A robot's controller box, 300 wide and 120 deep, needs a removable cover that keeps dust and fingers out of its top. From the middle of the cover's upper face, x across and y backward, the side sheets offer M3 threads in their top flanges at (±142, ±42); these flanges end at y ±53.4, and those at front and rear reach in to x ±135 and end 3.6 mm below the top; the front and rear panels have their inner faces at y ±58.8 and end 6 mm below the top. At (0, 9) the M6 eye bolt of a safety rope goes through into a post that ends right under the cover and takes the rope's 400 N; two are needed a year, for indoor use.

The rope's pull goes into the post, so the lid only has to cover. It is 1.2 mm sheet of 5052-H32, laser-cut, bent and powder coated. The eye bolt's 6.6 hole sits over the post, which backs the sheet when the bolt is tightened.

The panels stop 6 mm below the top and would leave a slot. So the lid has a lip at front and rear, turned down to 14 mm. It lies behind each panel and overlaps it by 8. Both lips also stiffen the long edges. At each corner, beyond the lip, a gap 2.4 high is left between the lid and the end of the side sheet's flange: too low for a finger, but dust would get in. So the lid comes with four blocks of soft foam, 16 x 4 x 10. One is glued behind each of these flanges, right against the side sheet's wall, and stands 3 above the flange, so that the lid presses it down by 0.6. It also reaches behind the end of the lip, and covers the slot beside it. The program draws only the sheet, so the four blocks must be ordered beside it.

Each lip is 268 long and ends 1 mm short of the side sheets' flanges. The panels' inner faces are 117.6 apart. Lips that measured as much over their outsides would leave nothing for the coating and the bends, and the lid would not drop straight in. So the flat between the bends is 112 and the lips measure 116.8, which gives each lip 0.4 of room. The ends stay flat and rest on the sides, where four 3.4 holes take the screws. The four can be undone from above without touching the panels.

CAD program (CadQuery, mm):

```python
"""Lid. z = 0 is the underside of its flat, so the upper face is at z = 1.2."""

import math
import cadquery as cq

CLEAR = {3: 3.4, 6: 6.6}
LIFT = (0, 9)
BOX_W = 300
BOX_D = 120
SHEET = 1.2
PANEL_X = 142
LIP_HALF = 134  # beyond it, foam blocks behind the side sheets' flanges keep the dust out
LID_LIP = 14
LID_ROOM = 0.4  # between each lip and its panel, for the coating and the bends
LID_SCREW_Y = 42
CORNER = 1

FRAME_Y = BOX_D / 2 - SHEET  # the faces that the front and rear panels lie on
FLAT_Y = FRAME_Y - LID_ROOM - 2 * SHEET  # where the flat ends and the bends begin

# The flat middle, with its screw holes and the lift hole
flat = (
    cq.Workplane("XY")
    .box(BOX_W, 2 * FLAT_Y, SHEET, centered=(True, True, False))
    .edges("|Z")
    .fillet(CORNER)
    .faces(">Z")
    .workplane(origin=(0, 0, 0))
    .rarray(2 * PANEL_X, 2 * LID_SCREW_Y, 2, 2)
    .hole(CLEAR[3], SHEET)
    .faces(">Z")
    .workplane(origin=(0, 0, 0))
    .pushPoints([LIFT])
    .hole(CLEAR[6], SHEET)
)

# The rear lip and its bend: radius SHEET inside, 2 * SHEET outside
mid = math.sqrt(0.5)
lip = (
    cq.Workplane("YZ")
    .moveTo(FLAT_Y, SHEET)
    .threePointArc(
        (FLAT_Y + 2 * SHEET * mid, -SHEET + 2 * SHEET * mid),
        (FLAT_Y + 2 * SHEET, -SHEET),
    )
    .lineTo(FLAT_Y + 2 * SHEET, SHEET - LID_LIP)
    .lineTo(FLAT_Y + SHEET, SHEET - LID_LIP)
    .lineTo(FLAT_Y + SHEET, -SHEET)
    .threePointArc((FLAT_Y + SHEET * mid, -SHEET + SHEET * mid), (FLAT_Y, 0))
    .close()
    .extrude(LIP_HALF, both=True)
)

result = flat.union(lip).union(lip.mirror("XZ"))
```
